- Upper half of a cable clamp at the back of a rack connector. With the saddle below, it must hold the cable against a 200 N pull.
- Datum: axis of the 26 mm cable, y up.
- Cable: rubber jacket, 25 to 28.5 mm between suppliers. It rests on the saddle's teeth, so a thicker one lifts the bar.
- Ears of the shell: flat tops at y = 4.4 mm, 56.9 mm wide overall, with 2.5 mm pilot holes 10 mm deep at x = ±22 mm.
- Screws: 2.9 × 19 mm tapping screws, driven from above.
- The bar must never bottom on the ears before the cable is tight.
- A technician's hand passes over it, in a dry rack at up to 45 °C.
- 10,000 a year.

Adjustment decides the height. On a 26 mm cable the underside stands at y = 6.2 mm, 1.8 mm above the ears, so a 25 mm jacket can still be pressed tight.

The screw heads sit at y = 14.9 mm. A 19 mm screw then enters the ear by 8.5 mm, and by 6 mm when a 28.5 mm cable lifts the bar.

The grip is an arc of 13 mm radius with two teeth, 3.6 mm apart, that bite 0.8 mm into the jacket. A smooth arc would hold by friction alone.

The bar is PA6-GF30 V0, moulded in a straight pull and parted at the underside. It is 8.6 mm wide, arches 5.5 mm thick over the cable, and ends in 9 mm bosses round the screws. Two pockets from above core the shoulders beside the arch, down to a 2.5 mm floor.

The outer edges on top of the arch, shoulders and bosses are rounded to 0.5 mm, because a technician's hand passes over them. With no radius at all they would be square, and not fit for that.

CAD program (CadQuery, mm):

```python
"""Clamp bar. Built about the cable's axis."""

import cadquery as cq

DRAFT = 0.6
RIB_DRAFT = 1
SPLIT_DRAFT = 1.5
PLATE = 2.5
SCREW_CLEAR = 3.3
CABLE_D = 26
BITE = 0.8
BACK_L = 118
CLAMP_Z = 124
CLAMP_SPAN = 44
CLAMP_BOSS = 9
CLAMP_W = 8.6
EAR_TOP = 2
BAR_GAP = 1.8
BAR_TOP = 12.5
BAR_T = 5.5
EDGE_R = 0.5  # on the outer edges on top, where a hand passes
PASSAGE_D = 30.8  # with the bar off, the saddle's teeth clear the thickest cable and the shell turns freely
CABLE_DROP = (PASSAGE_D - CABLE_D) / 2  # the bar presses the cable down into the saddle


def cable_grip(d):
    """The passage through saddle or bar, with two teeth that bite the jacket."""
    r = d / 2
    teeth = [p for z in (-1.8, 1.8) for p in [(r, z - 1.2), (r - BITE, z - 0.3), (r - BITE, z + 0.3), (r, z + 1.2)]]
    return (
        cq.Workplane("XZ")
        .polyline([(0, BACK_L - CLAMP_Z), (r, BACK_L - CLAMP_Z), *teeth, (r, CLAMP_BOSS), (0, CLAMP_BOSS)])
        .close()
        .revolve(360, (0, 0, 0), (0, 1, 0))
    )


def clamp_pockets(y, floor, width, radius):
    """Two pockets that core a half of the clamp from its back, down to an even wall."""
    outline = cq.Sketch().rect(13, width).vertices().fillet(1.2)
    return (
        cq.Workplane("XZ", origin=(CLAMP_SPAN / 4 + 1, y, 0))
        .placeSketch(outline)
        .extrude(y - floor, taper=RIB_DRAFT)
        .mirror("YZ", (0, 0, 0), union=True)
        .cut(cq.Workplane("XY").circle(radius).extrude(width, both=True))
    )


under, top, arch = EAR_TOP + BAR_GAP + CABLE_DROP, BAR_TOP + CABLE_DROP, CABLE_D / 2 + BAR_T

profile = (
    cq.Workplane("XY")
    .box(CLAMP_SPAN, 2 * top, 2 * CLAMP_W)
    .union(cq.Workplane("XY").circle(arch).extrude(CLAMP_W, both=True))
)
bosses = (
    cq.Workplane("ZX", origin=(0, under, 0))
    .pushPoints([(0, -CLAMP_SPAN / 2), (0, CLAMP_SPAN / 2)])
    .circle(CLAMP_BOSS / 2)
    .extrude(top - under, taper=DRAFT)
)
screw_holes = (
    cq.Workplane("XZ", origin=(0, top, 0))
    .pushPoints([(-CLAMP_SPAN / 2, 0), (CLAMP_SPAN / 2, 0)])
    .circle((SCREW_CLEAR + 0.2) / 2)
    .extrude(top - under, taper=DRAFT)
)

result = (
    cq.Workplane("ZX", origin=(0, under, 0))
    .rect(CLAMP_W, CLAMP_SPAN)
    .extrude(arch, taper=SPLIT_DRAFT)
    .intersect(profile)
    .union(bosses)
    .faces("+Y or %CYLINDER")  # shoulders with their bosses, and the arch
    .edges("not |Z")  # all but the inner corners at the arch's feet
    .fillet(EDGE_R)
    .cut(screw_holes)
    .cut(clamp_pockets(arch, under + PLATE, 3, arch - 1.3))
    .cut(cable_grip(CABLE_D))
)
```
